A thin steel band leaves each end of a moving table and must be led down onto the deck. We want one cap for all four exits. Datum: the table's end face, midway between its two M3 threads; heights from the deck.

The threads are at ±14.3 mm, 4.7 mm up. The table reaches from 0.6 to 12 mm. The band, 16.5 mm wide, is centred 1.75 mm to one side or the other, depending on the corner. It runs in a channel 17.5 mm wide, centred on the band and reaching up to the table's top; the cap must close the channel's end above the band. It drops from 5.2 mm to the deck through two 80 mm arcs, about corners 2 mm inside the end face and 18 mm outside it.

On one side stands a fixed dome: 14.8 mm away at the deck, 18.6 mm away at 2.6 mm up. At the end of travel 38 mm of deck remain free. The band pushes up with about 1 N. It's a wet lab; 160 a year.

Inside, the cap needs a roof that follows the band's double curve, and the load is only about 1 N. Printing in PA12 gives that curve without tooling, and nylon slides well on steel.

The roof runs about half a millimetre above the band's drawn path. The band's 1 N lifts it through that gap, so it rubs on the roof whenever the table moves; with a friction coefficient of about 0.3 the drag is only 0.3 N. The passage is 20.6 mm wide. The band's offset of 1.75 mm to either side needs 20 mm, so one symmetrical cap fits all four corners.

The nose is 30 mm long, which covers the whole ramp and stays within the 38 mm of free deck. Its side walls are 1 mm. Ears 24 mm long carry the two M3 screws lengthwise, away from the band. The lower edges are bevelled to pass the dome.

An 8 mm hood covers the front of the table's channel but ends 0.5 mm below the table's top. The channel reaches the top, so a slit 17.5 mm wide and 0.5 mm high stays open: as drawn, the cap doesn't fully close the channel's end. The hood must rise by 0.5 mm, flush with the table's top (`hood = TABLE_Z[1]`).

The part in FreeCAD (millimetres):

```python
"""Band cap. Leads the seal band down from the table onto the deck, under a roof of the band's own curve; its hood begins at y = 0, the table's end face, and the cap reaches from there toward -y. The deck is at z = 45."""

import math

import FreeCAD as App
import Part
from FreeCAD import Vector

X = Vector(1, 0, 0)
Y = Vector(0, 1, 0)
SIDES = (-1, 1)
CLEAR = {2.5: 2.9, 3: 3.4, 4: 4.5, 5: 5.5}


def both_halves(half):
    """A whole outline from its right half; a corner is (x, y) or (x, y, radius)."""
    return [*half, *[(-p[0], *p[1:]) for p in half[::-1]]]


DECK_Z = 45
RAMP_Y, RAMP_R = (48, 68), 80  # the band rises through two arcs about these corners, which bend it to 180 MPa
TABLE_L, TABLE_Z = 100, (45.6, 57)
CHANNEL_Z = 50
CAP_W = 35
CAP_L = 30
CAP_EAR_L = 24
CAP_NOSE_W = 22.6
CAP_SCREW_X = 14.3
CAP_SCREW_Z = 49.7
CAP_HOOD_L, CAP_NOSE_Z = 8, (54, 50.5)


def ramps(top, low, end, middle=0):
    """The band's way along the stage, from end to end over a carriage at middle."""
    return [(end[0], low), (middle - RAMP_Y[1], low, RAMP_R), (middle - RAMP_Y[0], top, RAMP_R), (middle + RAMP_Y[0], top, RAMP_R), (middle + RAMP_Y[1], low, RAMP_R), (end[1], low)]


def outline(corners):
    """A face in XY from corners, rounded where they have a radius."""
    points = [Vector(c[0], c[1], 0) for c in corners]
    path = []
    for i, c in enumerate(corners):
        p = points[i]
        if len(c) == 2:
            path.append((p,))
            continue
        r = c[2]
        u = (points[i - 1] - p).normalize()
        v = (points[(i + 1) % len(points)] - p).normalize()
        half = u.getAngle(v) / 2
        reach = r / math.tan(half)
        middle = p + (u + v).normalize() * (r / math.sin(half) - r)
        path.append((p + u * reach, middle, p + v * reach))
    edges = []
    for i, bend in enumerate(path):
        edges.append(Part.LineSegment(path[i - 1][-1], bend[0]).toShape())
        if len(bend) == 3:
            edges.append(Part.Arc(*bend).toShape())
    return Part.Face(Part.Wire(edges))


def along_y(face, y0, y1):
    face.Placement = App.Placement(Vector(0, y0, 0), App.Rotation(X, 90))
    return face.extrude(Y * (y1 - y0))


def across_x(face, width, x=0):
    face.Placement = App.Placement(Vector(x - width / 2, 0, 0), App.Rotation(Vector(1, 1, 1), 120))
    return face.extrude(X * width)


low, ear, hood, room = TABLE_Z[0], 52.6, TABLE_Z[1] - 0.5, 0.8
roof = ramps(CHANNEL_Z + room, DECK_Z + room, (-TABLE_L, 2 * TABLE_L), TABLE_L / 2)

p = along_y(outline(both_halves([(CAP_W / 2 - 2.7, low), (CAP_W / 2, low + 2), (CAP_W / 2, ear, 1.5)])), -CAP_EAR_L, 0)
p = p.fuse(along_y(outline(both_halves([(CAP_W / 2, low + 2), (CAP_W / 2, hood, 1.5)])), -CAP_HOOD_L, 0)).removeSplitter()
p = p.cut(Part.makeBox(CAP_NOSE_W, CAP_EAR_L - CAP_HOOD_L, ear - low, Vector(-CAP_NOSE_W / 2, -CAP_EAR_L, low)))
p = p.fuse(across_x(outline([(0, low), (0, CAP_NOSE_Z[0]), (-CAP_EAR_L + 6, CAP_NOSE_Z[0], 12), (-CAP_L, CAP_NOSE_Z[1], 3), (-CAP_L, low)]), CAP_NOSE_W)).removeSplitter()
p = p.cut(across_x(outline([*roof, (roof[-1][0], DECK_Z), (roof[0][0], DECK_Z)]), CAP_NOSE_W - 2))
for s in SIDES:
    p = p.cut(Part.makeCylinder(CLEAR[3] / 2, CAP_EAR_L, Vector(s * CAP_SCREW_X, -CAP_EAR_L, CAP_SCREW_Z), Y))

result = p.removeSplitter()
Part.show(result)
```
